Needed: 60,000 a year of the fitting that takes waste water from a softener's valve into a drain hose.

All depths are from the valve port's mouth:
- Port bore 21.1 mm down to 20.6 deep, then about 20 mm; it ends in a shoulder at 33.3.
- O-ring 15 × 2.65, its middle at 25.
- U-shaped clip, 4 mm thick, legs 15.8 mm apart, its middle at 18. It enters from above and must hold the fitting in.
- Rubber flow plug, 12 mm across and 5 mm long, to be held at the inner end. Water pushes it outward, and its outlet face must be backed at the edge.
- Hose of 12.7 mm bore, 17.5 mm outside, with a 7 mm spring band.
- Pressure up to 8.6 bar, which pushes outward with 270 N; about 8 l/min, 4 to 40 °C.

Polypropylene stands water and brine, and one moulding can hold plug, seal, clip and hose.

The barrel is 15.6 mm across, which leaves the O-ring about 18% squeeze. Two collars, 3 mm thick, stand 4.4 mm apart with the 4 mm clip between them. The inner one takes the 270 N. The clip's straight legs bear on it only where it reaches beyond their 15.8 mm gap, about 73° on either side, so its root shears over 2 × 73/360 × π × 15.6 × 3 = 60 mm², or 4.5 MPa, against the 15 MPa or so at which polypropylene yields in shear. At 19.7 mm across it also centres the barrel and backs the O-ring.

The inner end has a pocket 12 mm across and 5 mm deep for the plug. Behind it the passage narrows to 8.2 mm, so a ledge supports the plug's edge. The hose tail is 28 mm long with two barbs of 14.5 mm, steep toward the root.

The mould parts along the axis, but one end core forms the O-ring's seat whole, so no parting line crosses it. The gate lies on a 0.7 mm flat on the outer collar, clear of the bore.

The model, in CadQuery:

```python
"""Drain adaptor. z = 0 is the port's mouth and z points out of the port, so depths in it are negative."""

import math
import cadquery as cq

GATE_FLAT = 0.7  # sinks the gate of a moulding that goes into a close bore
TUBE_NOSE = 33
RING_T = 3
CLIP_Z = 18
CLIP_T = 4
DRAIN_BORE = 20.2
DRAIN_TUBE = 15.6
HOSE_BORE = 12.7
TAIL = (14, 42)


def tan(angle):
    return math.tan(math.radians(angle))


def turned(*outline):
    """A solid of revolution about z, from (radius, height) points."""
    return cq.Workplane("XZ").polyline(outline).close().revolve(360, (0, 0, 0), (0, 1, 0))


OUTER_RING_Z, INNER_RING_Z = CLIP_T / 2 + 0.2 - CLIP_Z, -CLIP_T / 2 - 0.2 - CLIP_Z - RING_T


def clip_rings(tube_d, outer_d, inner_d, draft):
    """Outline of the two rings that a clip sits between, from the outside inward."""
    r, outline = tube_d / 2, []
    for d, z in ((outer_d, OUTER_RING_Z), (inner_d, INNER_RING_Z)):
        flank = (d / 2 - r) * tan(draft)
        outline += [(r, z + RING_T), (d / 2, z + RING_T - flank), (d / 2, z + flank), (r, z)]
    return outline


def barb(z0, z1):
    """Outline of a hose tail, from its root to its tip."""
    r, step = HOSE_BORE / 2, (z1 - z0) / 3
    return [
        (r, z0),
        (r, z0 + step),
        (r + 0.9, z0 + step + 0.2),
        (r, z0 + 2 * step),
        (r + 0.9, z0 + 2 * step + 0.2),
        (r - 0.3, z1 - 0.2),
    ]


DRAIN_RING_D = DRAIN_BORE + 0.6
ADAPTOR_GATE = (0, DRAIN_RING_D / 2 - GATE_FLAT, OUTER_RING_Z + RING_T / 2)

adaptor = turned(
    (DRAIN_TUBE / 2, 12),
    *clip_rings(DRAIN_TUBE, DRAIN_RING_D, DRAIN_BORE - 0.5, 5),
    (DRAIN_TUBE / 2, 0.3 - TUBE_NOSE),
    (6, -TUBE_NOSE),
    (6, 5 - TUBE_NOSE),
    (4.1, 5 - TUBE_NOSE),
    (4.6, TAIL[1]),
    *barb(*TAIL)[::-1],
)

# the flat runs across both rings
gate = (
    cq.Workplane("XZ", origin=ADAPTOR_GATE)
    .rect(DRAIN_RING_D, 2 * TUBE_NOSE)
    .extrude(-2 * GATE_FLAT)
)

result = adaptor.cut(gate)
```
